The front end of a servo motor: it carries the rotor's fixed bearing and a brake, and the whole motor hangs from it. Stations are in mm behind the mounting face.
- Gearbox adapter: takes a 60 h6 pilot 2.5 long and bolts into four M5 threads on a 75 circle. It covers the face round that pilot.
- Housing at 12: bore 55, eight M4 threads at (±29.5, ±19) and (±19, ±29.5), and a 3.4 hole, 4 deep, at 32 radius on one diagonal, for a 3 mm spring pin that is pressed into this part.
- Bearing 32 x 9, from 7.5 to 16.5.
- Bearing keeper: 50 across from 0.5 to 5.5, then a nose 31.6 across that presses on the bearing at 7.5; three M3 screws on a 41 circle.
- Brake 48 across, seated at 18.5, with a 2 mm pilot in the bearing's bore and three M3 threads on a 41 circle, between the keeper's screws.
- Torque 6.5 N m; motor 4 kg; IP65; about 105 °C.
- Room 90 square; 2,000 a year.

So many seats and pockets at 2,000 a year justify a die, and A380 fills it well. The casting carries 0.5 mm of stock where accuracy counts. Pilot, bearing seat, keeper recess and rear spigot are then turned.

The flange is 75 mm square and 12 mm thick. Solid, it would risk pores, so drafted pockets from the rear leave a 3 mm web behind the mounting face. The pockets nearer the bearing stop 6 mm behind the keeper recess, which leaves that much thread for its M3 screws. These holes open into the motor, so the screws go in with thread lock, which also seals them.

The eight housing screws sink 5 mm into the front, so the adapter seats flat. One 32 mm bore takes both bearing and brake pilot, which centres the brake on the rotor. The 6.5 mm spigot has an O-ring groove against water. A single off-centre pin hole allows only one position on the housing.

The part in build123d (millimetres):

```python
"""Front shield."""

import functools
import math
from build123d import *

CLEAR = {3: 3.4, 4: 4.5, 5: 5.5, 6: 6.6}
COUNTERBORE = {3: 6, 4: 8, 5: 9.5}
SPIGOT_PLAY = 0.03
CORD_GROOVE = 2
CORD_DEPTH = 1.2
DRAFT, SIDE_DRAFT, CORE_DRAFT, CAST_R = 1.5, 1, 3, 0.7
STOCK = 0.5  # on the machined faces of die castings
CORNER_D = 103
MOTOR_Y = 86
MOTOR_FLANGE = 75
MOTOR_CIRCLE, MOTOR_PILOT_D, MOTOR_PILOT_L = 75, 60, 2.5  # motor face: four M5 on a 75 circle round a 60 h6 pilot
HEAD_DEPTH = 5
FRAME_Y = 98
PORT = (29.5, 19)  # the shields' screws
FRONT_BORE = 55
STATOR_PIN = 3
SHIELD_PIN_R = 32
SHIELD_T, SHIELD_R, SPIGOT_L = FRAME_Y - MOTOR_Y, 6, 6.5
KEEPER_D = 50
KEEPER_Z = 0.5
KEEPER_T = 5
KEEPER_CIRCLE = 41
FRONT_BEARING, FRONT_BEARING_Z = (15, 32, 9), 7.5  # 6002
KEEPER_GAP = 0.3  # the keeper's nose clamps the outer ring against the brake's pilot, so its flange stays clear of the floor
WEB = 3
BRAKE_PILOT_L = SHIELD_T + SPIGOT_L - FRONT_BEARING_Z - FRONT_BEARING[2]
FLIP = Rot(180, 0, 0)


def polar(radius, angle):
    return radius * math.cos(math.radians(angle)), radius * math.sin(math.radians(angle))


def circle_of(diameter, count, start=0):
    return [polar(diameter / 2, start + 360 * k / count) for k in range(count)]


def corners(across, along, at=0):
    return [(i * across / 2, at + j * along / 2) for i, j in ((1, 1), (-1, 1), (-1, -1), (1, -1))]


def on_rear(points, z):
    """Places on a face that looks toward +z."""
    return [Pos(x, y, z) for x, y in points]


def on_front(points, z):
    """Places on a face that looks toward -z."""
    return [Pos(x, y, z) * FLIP for x, y in points]


def half_section(outside, inside=None):
    inside = inside or [(0, outside[0][1]), (0, outside[-1][1])]
    with BuildSketch(Plane.XZ) as section:
        with BuildLine():
            Polyline(*[(d / 2, z) for d, z in outside + inside[::-1]], close=True)
        make_face()
    return section.sketch


def o_ring_groove(d, z):
    """The outline of a spigot across its groove, whose middle lies at z."""
    floor, half = d - 2 * CORD_DEPTH, CORD_GROOVE / 2
    return [(d - SPIGOT_PLAY, z - half), (floor, z - half), (floor, z + half), (d - SPIGOT_PLAY, z + half)]


def drafted(outline, z, depth, angle=DRAFT, end_radius=0):
    """A prism from that outline at z, up or down, that narrows as it goes."""
    with BuildPart() as prism:
        extrude(Pos(0, 0, z) * outline, depth, dir=(0, 0, 1))
        draft(prism.faces().filter_by(Axis.Z, reverse=True), Plane.XY.offset(z), math.copysign(1, depth) * angle)
        if end_radius:
            fillet(prism.faces().sort_by(Axis.Z, reverse=depth > 0)[0].edges(), end_radius)
    return prism.part


def rounded(across, along, radius, at=0):
    with BuildSketch() as outline:
        with Locations((0, at)):
            RectangleRounded(across, along, radius)
    return outline.sketch


MOTOR_BOLTS = circle_of(MOTOR_CIRCLE, 4, 45)
SIDE_PORTS = corners(2 * PORT[0], 2 * PORT[1])
ALL_PORTS = SIDE_PORTS + corners(2 * PORT[1], 2 * PORT[0])
KEEPER_HOLES, BRAKE_HOLES = circle_of(KEEPER_CIRCLE, 3, 90), circle_of(KEEPER_CIRCLE, 3, 30)
DIAGONALS = (45, 135, 225, 315)
SHIELD_PIN_AT = polar(SHIELD_PIN_R, DIAGONALS[-1])
FRONT_L, KEEPER_FLOOR = SHIELD_T + SPIGOT_L, KEEPER_Z + KEEPER_T + KEEPER_GAP
FRONT_CORD_Z = SHIELD_T + 3
FRONT_PILOT = [(MOTOR_PILOT_D - 1, -MOTOR_PILOT_L), (MOTOR_PILOT_D - 0.01, 0.5 - MOTOR_PILOT_L), (MOTOR_PILOT_D - 0.01, 0), (CORNER_D + 2, 0)]
FRONT_SPIGOT = [(CORNER_D + 2, SHIELD_T), (FRONT_BORE - SPIGOT_PLAY, SHIELD_T), *o_ring_groove(FRONT_BORE, FRONT_CORD_Z), (FRONT_BORE - SPIGOT_PLAY, FRONT_L - 0.5), (FRONT_BORE - 1, FRONT_L)]
FRONT_INSIDE = [(KEEPER_D + 1, -MOTOR_PILOT_L), (KEEPER_D, 1.2 - MOTOR_PILOT_L), (KEEPER_D, KEEPER_FLOOR), (FRONT_BEARING[1] + 1, KEEPER_FLOOR),
                (FRONT_BEARING[1], KEEPER_FLOOR + 0.5), (FRONT_BEARING[1], FRONT_L - 0.3), (FRONT_BEARING[1] + 0.6, FRONT_L)]
INNER_CORE, SIDE_CORE, CORNER_CORE = (21.2, 6, 86), (31.8, 4.2, 42), (31.6, 4, 8)  # cored pockets: radius, width and angle
TIP_CORE_D, TIP_CORES = 6, circle_of(89, 4, 45)


def arc_core(size, z, depth):
    """A drafted pocket about the axis, its middle on +y."""
    radius, width, angle = size
    with BuildSketch() as mouth:
        with BuildLine():
            path = CenterArc((0, 0), radius, 90 - angle / 2, angle)
        SlotArc(path, width)
    return drafted(mouth.sketch, z, depth, CORE_DRAFT, CAST_R)


def round_core(d, depth, angle=2, end_radius=CAST_R):
    """A drafted pin along z, d across at its root."""
    with BuildSketch() as mouth:
        Circle(d / 2)
    return drafted(mouth.sketch, 0, depth, angle, end_radius)


def flange_cores(z, depth):
    """The pockets in a flange's rear face. The last corner has the pin's cored lead instead."""
    side, corner = arc_core(SIDE_CORE, z, -depth), arc_core(CORNER_CORE, z, -depth)
    return [Rot(0, 0, a - 45) * side for a in DIAGONALS] + [Rot(0, 0, a - 90) * corner for a in DIAGONALS[:-1]] + [Pos(*SHIELD_PIN_AT, z) * round_core(STATOR_PIN - 0.2, 2 - depth)]


def flange_with_spigots(outline, thickness, front, rear):
    """Each spigot is (diameter, length), and is blended into the flange."""
    with BuildPart() as blank:
        add(drafted(outline, -STOCK, thickness + 2 * STOCK, SIDE_DRAFT))
        for (d, length), z, way in ((front, -STOCK, -1), (rear, thickness + STOCK, 1)):
            with BuildSketch(mode=Mode.PRIVATE) as root:
                Circle(d / 2 + STOCK + length * math.tan(math.radians(DRAFT)))
            add(drafted(root.sketch, z, way * length))
            fillet(blank.edges(Select.LAST).filter_by(lambda e: e.is_closed).sort_by(Axis.Z)[0 if way > 0 else -1], CAST_R)
    return blank.part


@functools.cache
def front_shield_casting():
    with BuildPart() as casting:
        add(flange_with_spigots(rounded(MOTOR_FLANGE, MOTOR_FLANGE, SHIELD_R), SHIELD_T, (MOTOR_PILOT_D, MOTOR_PILOT_L), (FRONT_BORE, SPIGOT_L)))
        with Locations((0, 0, -MOTOR_PILOT_L - STOCK)):
            add(round_core(KEEPER_D - STOCK, KEEPER_FLOOR + MOTOR_PILOT_L, CORE_DRAFT), mode=Mode.SUBTRACT)
            add(round_core(FRONT_BEARING[1], FRONT_L - BRAKE_PILOT_L + MOTOR_PILOT_L), mode=Mode.SUBTRACT)
        with PolarLocations(0, 3):
            add(arc_core(INNER_CORE, FRONT_L + STOCK, KEEPER_FLOOR + KEEPER_THREAD - FRONT_L - STOCK), mode=Mode.SUBTRACT)
        add(flange_cores(SHIELD_T + STOCK, SHIELD_T + STOCK - WEB), mode=Mode.SUBTRACT)
        with Locations(on_rear(ALL_PORTS, -STOCK)):
            add(round_core(COUNTERBORE[4] - 2 * STOCK, HEAD_DEPTH, CORE_DRAFT), mode=Mode.SUBTRACT)
        with Locations(on_rear(TIP_CORES, -STOCK)):
            add(round_core(TIP_CORE_D, SHIELD_T + STOCK - WEB, CORE_DRAFT), mode=Mode.SUBTRACT)
        with Locations(on_front(MOTOR_BOLTS, SHIELD_T + STOCK)):
            add(round_core(3.6, SHIELD_T - 2), mode=Mode.SUBTRACT)
        with Locations(on_front(BRAKE_HOLES, FRONT_L + STOCK)):
            add(round_core(CLEAR[3] - 0.2, SHIELD_T - 2.5), mode=Mode.SUBTRACT)
    return casting.part


BRAKE_HEAD = 3.3
KEEPER_THREAD = 6

with BuildPart() as shield:
    add(front_shield_casting())
    revolve(half_section(FRONT_PILOT + FRONT_SPIGOT, FRONT_INSIDE), Axis.Z, mode=Mode.INTERSECT)
    with Locations(on_front(MOTOR_BOLTS, 0)):
        Hole(5 / 2)  # M5
    with Locations(on_front(ALL_PORTS, 0)):
        CounterBoreHole(CLEAR[4] / 2, COUNTERBORE[4] / 2, HEAD_DEPTH)
    with Locations(on_front(BRAKE_HOLES, KEEPER_FLOOR)):
        CounterBoreHole(CLEAR[3] / 2, COUNTERBORE[3] / 2, BRAKE_HEAD)
    with Locations(on_front(KEEPER_HOLES, KEEPER_FLOOR)):
        Hole(3 / 2, KEEPER_THREAD)  # M3, through to the pockets
    with Locations(on_front([SHIELD_PIN_AT], 0)):
        Hole(STATOR_PIN / 2)

result = shield.part
```
